Operators press this cap with a finger to work a push switch behind an instrument's 3 mm front panel, and it must still stand proud of the panel when fully pressed. Measured from the panel's front face, the switch's 3.3 mm square stem ends 0.5 mm in front, the switch housing begins 6.8 mm behind, and the stem travels 2.5 mm inward against about 4 N. Up to three caps share one slot, 6.2 mm high, at 10 mm pitch, and the slot ends 5.7 mm beyond the last stem's axis; each instrument has eight, which makes 4,000 a year for indoor use at 0 to 45 °C.

At 4,000 a year, and with a push fit that must repeat, the cap is injection moulded in ABS. It measures 9.5 x 5.4 mm at its base, which leaves 0.5 mm to the next cap and 0.4 mm above and below in the slot.

Its 6.5 mm length puts the face 3 mm proud, so 0.5 mm remains after the 2.5 mm stroke. The base then stops 0.8 mm short of the switch housing.

The socket is 3.4 mm square and 4 mm deep. Eight small ribs narrow it to 3.1 mm and are crushed by the 3.3 mm stem, which takes up the tolerance of both parts. The stem's end rests on a ledge: 4 N over 3.3² - 2.4² = 5.1 mm² is 0.8 MPa.

Pockets on both sides of the socket keep the walls at 1 mm, and a recess beyond the ledge keeps the face at 1.3 mm, which limits sink marks. Round that recess the walls are 1.5 mm, thicker than the face they meet, so a faint mark can still show there. Draft is 0.6° except in the socket, which is straight, and the outer edges are rounded to 0.5 mm for the finger.

The model, in build123d:

```python
"""Key cap. Its base is at z = 0, 3.5 mm behind the panel's front face when released; z points to the finger."""

from build123d import *

DRAFT = 0.6
KEY_CAP = (9.5, 5.4, 6.5, 1, 1.3)
CAP_R = 0.5
CAP_SEAT, CAP_PLAY, CAP_GRIP, CAP_LEDGE, RIB_R = 4, 0.1, 0.2, 0.4, 0.4  # the stem crushes eight ribs
STEM = 3.3


def cap(width, height, length, wall, face):
    socket = STEM + CAP_PLAY
    pocket = (width - socket) / 2 - 2 * wall
    with BuildPart() as piece:
        with BuildSketch():
            Rectangle(width, height)
        extrude(amount=length, taper=DRAFT)
        fillet(piece.edges().filter_by_position(Axis.Z, length / 4, length), CAP_R)
        with BuildSketch():
            Rectangle(socket, socket)
            with PolarLocations((STEM - CAP_GRIP) / 2 + RIB_R, 4), GridLocations(0, STEM / 2, 1, 2):
                Circle(RIB_R, mode=Mode.SUBTRACT)
        extrude(amount=CAP_SEAT, mode=Mode.SUBTRACT)
        with BuildSketch():
            Rectangle(STEM - 2 * CAP_LEDGE, STEM - 2 * CAP_LEDGE)
            with GridLocations(socket + 2 * wall + pocket, 0, 2, 1):
                Rectangle(pocket, height - 2 * wall)
        extrude(amount=length - face, taper=DRAFT, mode=Mode.SUBTRACT)
    return piece.part


result = cap(*KEY_CAP)
```
